Cover over a floor robot's right drive wheel, which hangs on a sprung arm. Datum: x rearward from the arm's pivot, y outward from the robot's centreline, z above the floor, in mm.

1. Seat: chassis wall, top at z 41.8, x −22 to 96, y 98.3 to 144.5, outer rear corner cut from (96, 129.5) to (76, 144.5). Bosses with 2.3 holes at (−27.5, 120), (29, 92.8), (85, 92.8), (53, 149.5).
2. Pivot at z 41.8: close the upper halves of the bearings for a 28 mm journal at y 118–121 and an 8 mm one at y 142–145. A 24.4 motor passes the inner wall.
3. Raised wheel: axle at x 54.7, z 37; tyre radius 37, y 103–120. Stop the gear case there, radius 25.5, outboard of the tyre.
4. Stop the arm after 27° of drop by its upright lug, 7 wide, y 126–130.
5. Anchor its 8 N spring at y 128, z 78.8; the hooks seat 72.8 apart, from x 1.2.
6. Locate a microswitch with two 2 mm holes, 6.5 apart along y, about (23.8, 132.4).
7. A post at (54.7, 137), z 70.7, may bring down 200 N.
8. 100,000 a year.

One ABS moulding can be cover, bearing cap, both stops and spring anchor, if everything draws up or down. So the bearings are half-round notches, open downward, and need no slides.

The roof's underside lies at 37 + 25.5 = 62.5 mm, where the gear case lands on it. Over the tyre, which reaches 74 mm, a bulge rises to 76 mm inside. Walls are 2 mm.

The foot's load comes down right over the stop. Two ribs there rise to 70.5 mm, 0.2 mm under the post, and pass it straight to the gear case.

The lug passes through a slot in the roof. At 27 degrees it has moved 22.7 × tan 27° = 11.6 mm at that height, so the slot ends at x 15.5 and is the lower stop.

The spring pulls 14 mm above the roof, a moment of 0.11 N m, so its slotted anchor has two gussets behind it. Two 1.9 mm pegs take the switch. Four ears, 2.6 mm thick, take the screws.

The model, in build123d:

```python
"""Right wheel hood. Here x counts from the robot's centre, 3 mm ahead of the arm's pivot, so it is 3 more than in the brief; y and z are the same."""

import math
from build123d import *

WALL = 2.6
CORE_DRAFT = 0.6
CLEAR = 3.3
SWITCH_T = 5.8
SWITCH_HOLES = 6.5
SWITCH_PEG = 1.9
TYRE_R = 37
WHEEL_STAGES = [(0.5, 10, 40, 0.4), (0.6, 12, 44, 0.3), (0.8, 12, 52, 0.3)]
FIRST_U, SECOND_U, ARM = (sum(m * (a + b) / 2 for m, a, b, _ in WHEEL_STAGES[:n]) for n in (1, 2, 3))
ARM_TILT, ARM_DROP, ARM_Y = 5, 27, 121.5
PIVOT_X, PIVOT_Z = 3, TYRE_R + ARM * math.sin(math.radians(ARM_TILT))
AXLE_X = PIVOT_X + ARM * math.cos(math.radians(ARM_TILT))
CASE_LOBES = [(0, 0, 14.3), (17.5, 57, -40), (ARM, 0, 25.5), (ARM + 24.7, 0, 4.2)]  # round the motor, the waist, round the axle, the corner
CASE_WALL = 2
CASE_SEAM = 8.5
SLEEVE_D, TRUNNION_D, ARM_PLAY = 28, 8, 0.25
HOOK_R, HOOK_HALF, HOOK_W = 37, 3.5, (4.5, CASE_SEAM)
WELL = [(-19, 98.3), (99, 98.3), (99, 129.5), (79, 144.5), (-19, 144.5)]
SADDLE_Y = (118.2, 121.1)
HOOD_SCREWS = {(-24.5, 120): 0, (32, 92.8): 90, (88, 92.8): 90, (56, 149.5): 270}  # and the way from each to the hood
HOOD_ROOF = TYRE_R + CASE_LOBES[2][2]
HOOD_TOP = HOOD_ROOF + CASE_WALL
HOOD_RIB_Z = HOOD_TOP + 6
SPRING_Y = ARM_Y + sum(HOOK_W) / 2
SPRING_END = 74
DROP_SWITCH = (26.8, 132.4)  # the arm's hook presses it over the last 2 mm of the wheel's drop
WHEEL_MOTOR = (24.4, 31, 6.4, 2, 7.5, 17, 3)  # RF-370
SIDES = (-1, 1)


def tan(degrees):
    return math.tan(math.radians(degrees))


def polar(r, degrees, about=(0, 0)):
    return about[0] + r * math.cos(math.radians(degrees)), about[1] + r * math.sin(math.radians(degrees))


def figure(points, r=0):
    """Sketch of a polygon with corners of radius r."""
    with BuildSketch() as sketch:
        Polygon(*points, align=None)
        if r:
            fillet(sketch.vertices(), r)
    face = sketch.face()
    return face if face.normal_at().Z > 0 else -face


def rect(x0, x1, y0, y1, r=0):
    return figure([(x0, y0), (x1, y0), (x1, y1), (x0, y1)], r)


def around(centre, length, width, r=0):
    return rect(centre[0] - length / 2, centre[0] + length / 2, centre[1] - width / 2, centre[1] + width / 2, r)


def hull(*circles):
    """Sketch round circles (x, y, r), listed anticlockwise; one with a negative radius lies outside, and makes a waist."""
    pairs = list(zip(circles, circles[1:] + circles[:1]))
    ways = [math.degrees(math.atan2(b[1] - a[1], b[0] - a[0]) - math.acos((a[2] - b[2]) / math.dist(a[:2], b[:2]))) for a, b in pairs]
    edges = []
    for (a, b), way, after in zip(pairs, ways, ways[1:] + ways[:1]):
        turn = (after - way) % math.copysign(360, b[2])
        edges += [Edge.make_line(polar(a[2], way, a), polar(b[2], way, b)), Edge.make_three_point_arc(*(polar(b[2], way + turn * t, b) for t in (0, 0.5, 1)))]
    return Face(Wire(edges))


def oblong(a, b, width):
    return hull((*a, width / 2), (*b, width / 2))


def grown(sketch, by):
    face = Face(sketch.outer_wire().offset_2d(by, kind=Kind.INTERSECTION))
    return face if face.normal_at().Z > 0 else -face


def pad(sketch, root, tip, draft=0.0):
    """The sketch extruded from height root to height tip, narrowing by the draft."""
    block = Solid.extrude(Pos(0, 0, root) * sketch, (0, 0, tip - root))
    if draft:
        sides = [f for f in block.faces() if abs(f.normal_at().Z) < 0.5]
        block = block.draft(sides, Plane((0, 0, root), z_dir=(0, 0, tip - root)), draft)
    return block


def rib(sketch, root, tip, draft=CORE_DRAFT):
    """As pad, but the sketch gives the size at the tip."""
    return pad(sketch, tip, root, -draft)


def post(centre, d, root, tip, draft=CORE_DRAFT):
    """A round boss or core pin with diameter d at its tip."""
    plane, height = Plane((*centre, root), x_dir=(1, 0, 0), z_dir=(0, 0, tip - root)), abs(tip - root)
    return Solid.make_cone(d / 2 + height * tan(draft), d / 2, height, plane) if draft else Solid.make_cylinder(d / 2, height, plane)


def bore(centre, d, z0, z1):
    return post(centre, d, z0, z1, 0)


def along_y(sketch, y0, y1, draft=0.0):
    """A sketch in x and z, extruded from y0 to y1."""
    return Plane.XZ * pad(sketch, -y0, -y1, draft)


def blend(*sections):
    """A ruled loft through (sketch, height) pairs."""
    return Solid.make_loft([(Pos(0, 0, z) * sketch).outer_wire() for sketch, z in sections], ruled=True)


def join(*shapes):
    add(list(shapes))


def cut(*shapes):
    add(list(shapes), mode=Mode.SUBTRACT)


def saddle_notch(d, y0, y1, up):
    """Half a bearing for the wheel arm, open upward or downward."""
    return along_y(hull((PIVOT_X, PIVOT_Z, d / 2), (PIVOT_X, PIVOT_Z + 5 * up, d / 2 + 0.1)), y0, y1)


def arm_bearings(up):
    return [saddle_notch(SLEEVE_D - 0.1 + ARM_PLAY, SADDLE_Y[0] - 1, SADDLE_Y[1] + 1, up), saddle_notch(TRUNNION_D + ARM_PLAY, WELL[3][1] - 3, WELL[3][1] + 1, up),
            saddle_notch(WHEEL_MOTOR[0] + 1.2, WELL[0][1] - 1, WELL[0][1] + 3, up)]


well = figure(WELL, 3)
y0, y1, top = WELL[0][1] + 0.5, ARM_Y + 2.2, 2 * TYRE_R + 4
drop = math.radians(ARM_DROP)
stop = PIVOT_X + HOOK_HALF / math.cos(drop) + (HOOD_TOP - PIVOT_Z) * math.tan(drop)
hook_z = PIVOT_Z + HOOK_R
with BuildPart() as hood:
    join(pad(well, PIVOT_Z, HOOD_TOP, CORE_DRAFT), blend((rect(AXLE_X - 31.5, AXLE_X + 31.5, y0 - 0.2, y1), HOOD_TOP), (rect(AXLE_X - 15.5, AXLE_X + 15.5, y0, y1 - 0.2), top)))
    join(*(pad(oblong(at, polar(6, way, at), 7), PIVOT_Z, PIVOT_Z + WALL) for at, way in HOOD_SCREWS.items()))
    join(*(rib(rect(AXLE_X + k * 3.5 - 0.7, AXLE_X + k * 3.5 + 0.7, y1 - 1, WELL[3][1] - 0.6), HOOD_TOP - 1, HOOD_RIB_Z) for k in SIDES))
    cut(pad(grown(well, -CASE_WALL), PIVOT_Z, HOOD_ROOF, CORE_DRAFT), blend((rect(AXLE_X - 30.7, AXLE_X + 30.7, y0 + 1.8, y1 - 2), HOOD_ROOF), (rect(AXLE_X - 14.7, AXLE_X + 14.7, y0 + 2, y1 - 2.2), top - 2)))
    join(rib(rect(WELL[0][0] + 1, PIVOT_X + SLEEVE_D / 2 + 2.4, *SADDLE_Y), HOOD_ROOF + 0.5, PIVOT_Z),
         rib(rect(SPRING_END, SPRING_END + 3, SPRING_Y - 3, SPRING_Y + 3, 0.6), HOOD_ROOF + 1, hook_z + 3.5),  # the spring's anchor
         *(bore((DROP_SWITCH[0], DROP_SWITCH[1] + k * SWITCH_HOLES / 2), SWITCH_PEG, HOOD_ROOF + 1, HOOD_TOP + SWITCH_T) for k in SIDES))
    gusset = figure([(SPRING_END + 2, HOOD_ROOF + 1), (SPRING_END + 12, HOOD_ROOF + 1), (SPRING_END + 2, hook_z)])
    join(*(along_y(gusset, SPRING_Y - 4, SPRING_Y + 4) & rib(around((SPRING_END, SPRING_Y + 2.3 * k), 30, 1.1), HOOD_ROOF, hook_z) for k in SIDES))
    cut(*arm_bearings(-1), pad(rect(PIVOT_X - HOOK_HALF - 0.8, stop, SPRING_Y - 2.6, SPRING_Y + 2.6), HOOD_ROOF - 0.1, HOOD_TOP), *(bore(at, CLEAR, PIVOT_Z, PIVOT_Z + WALL) for at in HOOD_SCREWS),
        rib(rect(SPRING_END - 1, SPRING_END + 4, SPRING_Y - 0.6, SPRING_Y + 0.6), hook_z + 4, hook_z - 0.4, 2))

result = hood.part
```
